A short rod links a gripper's piston to two levers, one on each side of it. Pulling it back with up to 88 N shuts the jaws; it moves 2 mm.

Zero is the piston's front face with the jaws shut, and distances run forward. The piston has a 6 mm pilot bore 4 mm deep, then an M4 thread 8.5 mm deep. From 2 to 14 mm the rod runs through a gland with a 6 mm bore and an O-ring. The levers' round ends are 3.5 mm across and 3 mm thick, and are centred at 16.5 mm. They come within 1.7 mm of the rod's axis, rock 6 degrees either way, and rub under load at every grip.

The parts ahead allow the rod 20.5 mm from zero, no more. It is screwed into the piston with the gland already on it, so only its front end can be held. Damp air is possible. Build rate: 1,000 a year.

Rubbing lever ends need a hard surface and damp air a stainless one, so I take 420, which can do both. It is turned, induction-hardened and ground to 5.96 mm for the gland.

The levers work in a groove 3.6 mm wide, 0.1 mm more than their ends, so little of the 2 mm stroke is lost. The neck is 3 mm across and clears the lever tips by about 0.2 mm. At 88 N it carries only 12 MPa. The groove's edges are chamfered 0.3 mm to lead the levers in.

Ahead of the groove a head 1.8 mm long does the pulling. It ends at 20.1 mm, 0.4 mm inside the limit. A slot 1 mm wide and 0.9 mm deep in its face takes a screwdriver, since that end is all the fitter can hold. At the other end, 4 mm of ground rod centres the piston and an M4 stud holds it, set in strong threadlocker because the load reverses at every grip.

The part in FreeCAD (millimetres):

```python
"""Grip rod. z runs forward from its shoulder, which lies 4 mm behind the piston's front face."""

import FreeCAD as App
import Part
from FreeCAD import Vector
from math import asin, cos, degrees, radians, sin, tan

RUN = 0.04  # play of running and pilot fits, off the shaft
LEAD = 0.3  # lead-in of seats, spigots and shaft ends
SEAL_LEAD_ANGLE = 60  # included angle of a mouth or rod end that a seal passes
RAMP_L = LEAD / tan(radians(SEAL_LEAD_ANGLE / 2))
ROD = 6
ROD_D = ROD - RUN
STUD = 4
STUD_L = 7
RELIEF_D = 3
RELIEF_W = 1.5
ROD_PILOT_L = 4  # the ground rod centres its piston
DRIVER_SLOT_W, DRIVER_SLOT_DEPTH = 1, 0.9  # in the free end, for a 1 x 5.5 screwdriver
HEAD_L = 20
PIVOT_X = 15
PIVOT_PITCH = 24
GRIP_STROKE = 2
GRIP_GLAND_L = 10.5
GRIP_HUB_X = HEAD_L + GRIP_GLAND_L + GRIP_STROKE
ARM = 9.7
KNUCKLE_D = 3.5
KNUCKLE_PLAY = 0.1
SWING = degrees(asin(GRIP_STROKE / 2 / ARM))
ROD_KNUCKLE = (PIVOT_X + ARM * sin(radians(SWING)), PIVOT_PITCH / 2 - ARM * cos(radians(SWING)))
SOCKET_W = KNUCKLE_D + KNUCKLE_PLAY
ROD_NECK_D, ROD_HEAD_L = 3, 1.8
GRIP_ROD_L = GRIP_HUB_X + ROD_PILOT_L - ROD_KNUCKLE[0] + SOCKET_W / 2 + ROD_HEAD_L


def turned(*corners):
    """A turned piece from the (radius, z) corners of its half section."""
    points = [Vector(r, 0, z) for r, z in corners]
    section = Part.Face(Part.makePolygon(points + points[:1]))
    return section.revolve(Vector(0, 0, 0), Vector(0, 0, 1), 360)


def driver_slot(z):
    return Part.makeBox(2 * ROD, DRIVER_SLOT_W, DRIVER_SLOT_DEPTH,
                        Vector(-ROD, -DRIVER_SLOT_W / 2, z - DRIVER_SLOT_DEPTH))


radius = ROD_D / 2
neck = GRIP_ROD_L - ROD_HEAD_L - SOCKET_W / 2
neck_back, neck_front = neck - SOCKET_W / 2, neck + SOCKET_W / 2

rod = turned(
    # the stud, with its relief below the shoulder
    (0, -STUD_L),
    (STUD / 2 - LEAD, -STUD_L),
    (STUD / 2, -STUD_L + LEAD),
    (STUD / 2, -RELIEF_W),
    (RELIEF_D / 2, -RELIEF_W),
    (RELIEF_D / 2, 0),
    # a ground rod from z = 0, with a ramp at each end; the one at z = 0 leads it through the O-ring
    (radius - LEAD, 0),
    (radius, RAMP_L),
    (radius, neck_back - LEAD),
    (radius - LEAD, neck_back),
    (ROD_NECK_D / 2, neck_back),
    (ROD_NECK_D / 2, neck_front),
    (radius - LEAD, neck_front),
    (radius, neck_front + LEAD),
    (radius, GRIP_ROD_L - RAMP_L),
    (radius - LEAD, GRIP_ROD_L),
    (0, GRIP_ROD_L),
)

result = rod.cut(driver_slot(GRIP_ROD_L))
Part.show(result)
```
